A spare tube bush passes through the curved acrylic wall of a spin coater's dome, but its flat sealing washer, 18 mm across and 2 mm thick, and its thin M10 x 1 nut, 16 mm across flats and 5 mm high, can't seal on a curve. A seat is needed on the outside of the wall, which has an upright axis, leans inward by 2.7° toward the top, has an outer radius of 107.4 mm at the bush, measured square to the wall, and may stray by 0.2 mm; the bush, 10 mm across, stands square to the wall and has 14 mm of thread for wall (2.5 mm), seat, washer and nut. The seat should not hide the view, meets splashes of developer, and 150 a year are required.

One face must be flat and the other must follow the wall. I mill the section from acrylic standing on edge, so the hollow is a plain contour cut, then face the pad to height, drill it and polish it clear. Being the same plastic as the dome, it can be cemented on and hardly shows.

The hollow has a radius of 107.6 mm, 0.2 mm more than the wall. That alone leaves no gap, as the pad would settle on its middle, so slips of 0.2 mm acrylic film under its corners hold it off the wall and stay in the joint. A polymerising acrylic cement fills the gap, which a thin solvent cement can't, and takes up the forming scatter.

The pad is 40 mm along the curve and 24 mm high, which leaves 3 mm around the 18 mm washer at the narrowest. It is 2.8 mm thick in the middle and about 4.7 mm at its ends, so the flat face stands only 3 mm off the wall and the bush keeps enough thread for the nut. The hole is 10.5 mm, the close clearance for the bush's M10 thread.

The part in CadQuery (millimetres):

```python
"""Port pad. Cemented on the dome, it gives the port's seal a flat seat.

The origin lies where the bush's axis meets the wall's outer face; z points out along the bush, and y down the wall.
"""

import math
import cadquery as cq

DOME_T = 2.5
DOME_H = 104
DOME_WALL = [(108, DOME_T, 2), (105.8, 49, 5), (101, 54, 3), (98.5, 87, 24), (40, DOME_H, 140)]  # radius, height, corner radius
PORT_Z = 17
PORT_HOLE = 10.5
PORT_PAD = (40, 24)
PORT_PAD_T, PORT_PAD_GAP = 3, 0.2  # the cement takes up the scatter of the formed wall
PORT_LEAN = math.atan2(DOME_WALL[0][0] - DOME_WALL[1][0], DOME_WALL[1][1] - DOME_T)  # the port stands square to the dome's wall
PORT_R = DOME_WALL[0][0] - (PORT_Z - DOME_T) * math.tan(PORT_LEAN)

radius = PORT_R / math.cos(PORT_LEAN)
dome = (
    cq.Workplane("XZ", origin=(0, 0, -radius))
    .circle(radius + PORT_PAD_GAP)
    .extrude(PORT_PAD[1], both=True)
)
pad = (
    cq.Workplane("XY")
    .box(*PORT_PAD, 2 * PORT_PAD_T)
    .cut(dome)
    .faces(">Z")
    .workplane(origin=(0, 0, PORT_PAD_T))
    .hole(PORT_HOLE)
)

result = pad
```
